The rim of a toy radar dish: it gives the dish its round outline and ties together the four tips of two crossed ribs. Datum: the ring's centre.

- The rib tips are 90 degrees apart. Each has a tab 4 mm wide along the radius, 3 mm thick and 3 mm high, centred 19 mm out.
- Each tip's shoulder, on which the ring rests, runs from 16 to 21.5 mm out.
- The dish should look open, with the ribs seen through the middle.
- A gear turns close below the tilted dish, so nothing may reach beyond 25 mm.
- A child presses the ring on by hand, without glue, and later tilts the dish by it with about 1 N.
- It turns at up to 83 rpm, so it should be light.

50,000 are needed a year.

A flat ring 44 mm outside and 34 mm inside leaves the middle open and covers most of the ribs' shoulders. It is cut by laser from 3 mm plywood, level with the tabs' ends.

At 5 mm wide, though, the ring is too narrow for its joints. A slot for a 4 mm tab at 19 mm reaches in to 17.04 mm, which would leave 0.04 mm of wood at the inner edge. So the ring widens locally into four pads, 6.5 mm across and running from 14.6 to 22.5 mm out. These keep 2.4 mm of wood inside each slot, 1.5 mm outside and 1.8 mm at its sides. Widening the whole ring would add weight and close the dish.

The slots are 3.92 x 2.92 mm, so the tabs press in 0.08 mm tight and hold by friction.

CAD program (CadQuery, mm):

```python
"""Dish ring."""

import cadquery as cq

PLY = 3  # a pale plywood such as basswood; set to each batch's measured thickness, which all slots follow
GRIP = 0.08  # slots are this much smaller than their tabs
TIP_TAB = 4
RING_OUT_R = 22
RING_IN_R = 17
PAD_FROM, PAD_TO, PAD_W, PAD_CORNER = 14.6, 22.5, 6.5, 0.8
TIP_R = 19

pads = (
    cq.Workplane("XY")
    .polarArray((PAD_FROM + PAD_TO) / 2, 0, 360, 4)
    .rect(PAD_TO - PAD_FROM, PAD_W)
    .extrude(PLY)
    .edges("|Z")
    .fillet(PAD_CORNER)
)

slots = (
    cq.Workplane("XY")
    .polarArray(TIP_R, 0, 360, 4)
    .rect(TIP_TAB - GRIP, PLY - GRIP)
    .extrude(PLY)
)

ring = (
    cq.Workplane("XY")
    .circle(RING_OUT_R)
    .circle(RING_IN_R)
    .extrude(PLY)
    .union(pads)
    .cut(slots)
)

result = ring
```
